This part keeps a thin fibre lead from kinking behind its LC plug. Distances run back from the plug's square flange, which is 5.4 mm wide.

- Seat: 4.4 mm diameter, 1.7 mm long. At 0.85 it steps up to 4.9 mm and tapers back to 4.4 mm.
- Crimped sleeve: 3.75 mm over its corners, from 1.7 to 6.2.
- Shrink tubing: 3.96 mm diameter up to 8.7, necking to 2.16 mm at 10.7 and ending at 15.2.
- Lead: 1.6 mm, on the axis.
- The next plug's axis is 6.25 mm away and carries the same part.
- Nothing stiff may reach beyond 32.
- It is pushed on last, by hand, and must stay on.
- Indoor use, 0 to 60 °C; 240,000 a year.

Two of these sit side by side at 6.25 mm, so the base is a 6 mm square with rounded corners, leaving 0.25 mm between neighbours as moulded. Stretched over the seat, each base bulges by about 0.1 mm a side, so fitted neighbours all but touch; both are soft, so this does no harm. The square covers the flange's rear face and gives fingers something to hold.

The part is moulded in TPE, soft enough to be pulled over the barb and off its core. The bore is 4.1 mm on the 4.4 mm seat, with a step behind the barb. It grips again on the shrink tubing, up to 0.2 mm under its diameter, so the base is held in two places. From there it narrows to 1.8 mm at the tip.

Behind the 11.2 mm long base, the outside falls in three tapered steps from 5.2 to 3 mm, so that the boot gets softer toward the free lead. The tip's wall is 0.6 mm. The total length is 23.7 mm, inside the 32 mm allowed. The bend it permits under side pull is to be tested.

The part in FreeCAD (millimetres):

```python
"""LC boot. Y runs back along the lead from the plug's front; the flange's rear face, the brief's zero, is at y = 20.8."""

import FreeCAD as App
import Part
from FreeCAD import Vector

FLOAT = 0.1
BOND = 0.04
STRETCH = 0.3
BOOT_BARB = 0.25
LEG_D = 1.6
LC_LEAD = 0.25
BOOT_SEAT_D = 4.4
POST_Y = 22.5
POST_END = 27
CRIMP_D = 3.6
CRIMP_L = 7
SHRINK_WALLS = (0.2, 0.3)
SHRINK_NECK = 2
SHRINK_END = 36
LC_BOOT, LC_BOOT_CORNER, LC_BOOT_Y, LC_BOOT_END = 6, 1.4, 20.8, 44.5
LC_BOOT_STEPS = [(2.6, 32), (2.35, 36), (2.2, 36), (1.95, 40.5), (1.8, 40.5), (1.5, LC_BOOT_END)]  # radius, y


def turned(*profile):
    """Revolves an outline of (radius, y) about the axis."""
    points = [Vector(r, y, 0) for r, y in profile]
    face = Part.Face(Part.makePolygon(points + points[:1]))
    return face.revolve(Vector(0, 0, 0), Vector(0, 1, 0), 360)


def barbed(d, start, end):
    """Outline of a boot's round seat with its barb."""
    middle = (start + end) / 2
    return [(d / 2, start), (d / 2, middle), (d / 2 + BOOT_BARB, middle), (d / 2, end)]


def shrink_outline():
    """Inside and outside of the shrink tail, whose wall thickens where it has shrunk further."""
    neck = POST_Y + CRIMP_L
    inside = [((d - BOND) / 2, y) for d, y in ((CRIMP_D, POST_END), (CRIMP_D, neck), (LEG_D, neck + SHRINK_NECK), (LEG_D, SHRINK_END))]
    return inside, [(r + SHRINK_WALLS[k // 2], y) for k, (r, y) in enumerate(inside)]


def lc_boot_room():
    """The bore grips the barbed seat, and the shrink tail on the crimp sleeve."""
    *_, (grip, neck), (r, y), _ = shrink_outline()[1]
    return turned(
        (0, LC_BOOT_Y),
        *barbed(BOOT_SEAT_D - STRETCH, LC_BOOT_Y, POST_Y),
        (grip - STRETCH / 3, neck),
        (r + FLOAT, y),
        (LEG_D / 2 + FLOAT, LC_BOOT_END),
        (0, LC_BOOT_END),
    )


base_end = LC_BOOT_STEPS[0][1]
boot = Part.makeBox(LC_BOOT, base_end - LC_BOOT_Y, LC_BOOT, Vector(-LC_BOOT / 2, LC_BOOT_Y, -LC_BOOT / 2))
boot = boot.makeFillet(LC_BOOT_CORNER, [e for e in boot.Edges if abs(e.tangentAt(e.FirstParameter).y) > 0.99])
boot = boot.makeChamfer(LC_LEAD, [e for e in boot.Edges if all(v.Y > base_end - 0.01 for v in e.Vertexes)])
boot = boot.fuse(turned((0, base_end), *LC_BOOT_STEPS, (0, LC_BOOT_END)))
boot = boot.cut(lc_boot_room()).removeSplitter()

result = boot
Part.show(result)
```
